Joining a robot's wheel to its drive shaft, this part must pass 80 N m and let a fitter remove it after years of use. From the wheel's seating face as zero, outward positive, the shaft tapers 1 in 10 from 25 mm diameter at −39 mm to its end at −10.5 mm, has an M8 thread in that end and a 6 mm wide key whose top is 14.3 mm from the axis; the fixed seal housing ends at −40 mm. The wheel's middle is a drum of 118 mm bore, which surrounds the part; it has a 6 mm thick floor with a 50 mm centring bore and six 5.5 mm holes on an 84 mm circle, and is closed outside at +6 mm. It loads the part with 1.8 kN at −45 mm and 0.53 kN along the axis, 127 mm from it; 400 a year.

A taper drawn up by the end screw leaves no play to wear, and comes off with a puller. At 16 kN of screw force and a friction of 0.12 it holds 16,000 × 0.12 × 0.0118 / 0.17 = 133 N m, so the key only sets the angle.

I turn the hub from C45: boss and taper in one chucking, then face and pilot from that boss. The keyway is broached, and the piece zinc-plated.

- The boss is 42 mm across and starts at −38 mm, 2 mm clear of the seal housing.
- A flange 100 mm across and 8 mm thick carries six M5 threads, which also take the puller.
- The 49.95 mm pilot stands out 5 mm and ends inside the wheel's floor.
- A 32 mm recess sinks the end screw and its washer. Its floor lies 1.5 mm beyond the shaft's end, which leaves room to draw up.
- Six 20 mm windows take out 0.12 kg.

CAD program (CadQuery, mm):

```python
"""Hub. A puller on its six threads draws it off the taper.

z points outward, and the wheel's seating face, the brief's zero, is at z = 152.
"""

import cadquery as cq

WHEEL_W = 110
TRACK = 510
RUNNING = 0.05
PLATE_T = 4
HUB_PCD = 84
HUB_SCREWS = 6
SPACER_L = WHEEL_W - 2 * PLATE_T
SPACER_FLOOR = 6
SPACER_PILOT = 50
CHASSIS_W = 280
MOUNT_T = 8
MOUNT_Y = CHASSIS_W / 2 + MOUNT_T
OUTPUT_BEARING = (25, 52, 15, 33.6)
TAPER, TAPER_ZS = 10, (113, 141.5)  # 1 in 10; drawn up with 16 kN it carries 130 N m by friction, and the key only clocks the hub
KEY = 6
KEY_ROOF = 14.6
HUB_FACE = TRACK / 2 + SPACER_L / 2 - SPACER_FLOOR - MOUNT_Y
HUB_BACK, HUB_END, HUB_FLOOR = TAPER_ZS[0] + 1, HUB_FACE + SPACER_FLOOR - 1, TAPER_ZS[1] + 1.5
HUB_D = 100
HUB_T = 8
HUB_BOSS = 42
HUB_RECESS = 32
HUB_WINDOW, HUB_WINDOW_PCD = 20, 71


def turned(profile):
    """A half section of (diameter, z) or (diameter, z, chamfer) corners."""
    points = [cq.Vector(p[0] / 2, p[1]) for p in profile]
    out = []
    for k, (p, corner) in enumerate(zip(points, profile)):
        out += [p + (points[(k + i) % len(points)] - p).normalized() * corner[2] for i in (-1, 1)] if len(corner) > 2 else [p]
    return [(p.x, p.y) for p in out]


def taper(z):
    """Diameter of the hub's seat."""
    return OUTPUT_BEARING[0] - (z - TAPER_ZS[0]) / TAPER


HUB_PROFILE = [(taper(HUB_BACK), HUB_BACK, 0.5), (HUB_BOSS, HUB_BACK, 1), (HUB_BOSS, HUB_FACE - HUB_T, 3), (HUB_D, HUB_FACE - HUB_T, 0.5), (HUB_D, HUB_FACE, 1),
               (SPACER_PILOT - RUNNING, HUB_FACE), (SPACER_PILOT - RUNNING, HUB_END, 1), (HUB_RECESS, HUB_END, 0.5), (HUB_RECESS, HUB_FLOOR), (taper(HUB_FLOOR), HUB_FLOOR)]

keyway = cq.Workplane("XY").box(KEY_ROOF, KEY, HUB_END, centered=(False, True, False))

hub = (
    cq.Workplane("XZ")
    .polyline(turned(HUB_PROFILE))
    .close()
    .revolve(360, (0, 0, 0), (0, 1, 0))
    .cut(keyway)
    .copyWorkplane(cq.Workplane("XY", origin=(0, 0, HUB_FACE)))
    .polarArray(HUB_PCD / 2, 0, 360, HUB_SCREWS)
    .circle(5 / 2)
    .cutBlind(-HUB_T)
    .polarArray(HUB_WINDOW_PCD / 2, 180 / HUB_SCREWS, 360, HUB_SCREWS)
    .circle(HUB_WINDOW / 2)
    .cutBlind(-HUB_T)
)

result = hub
```
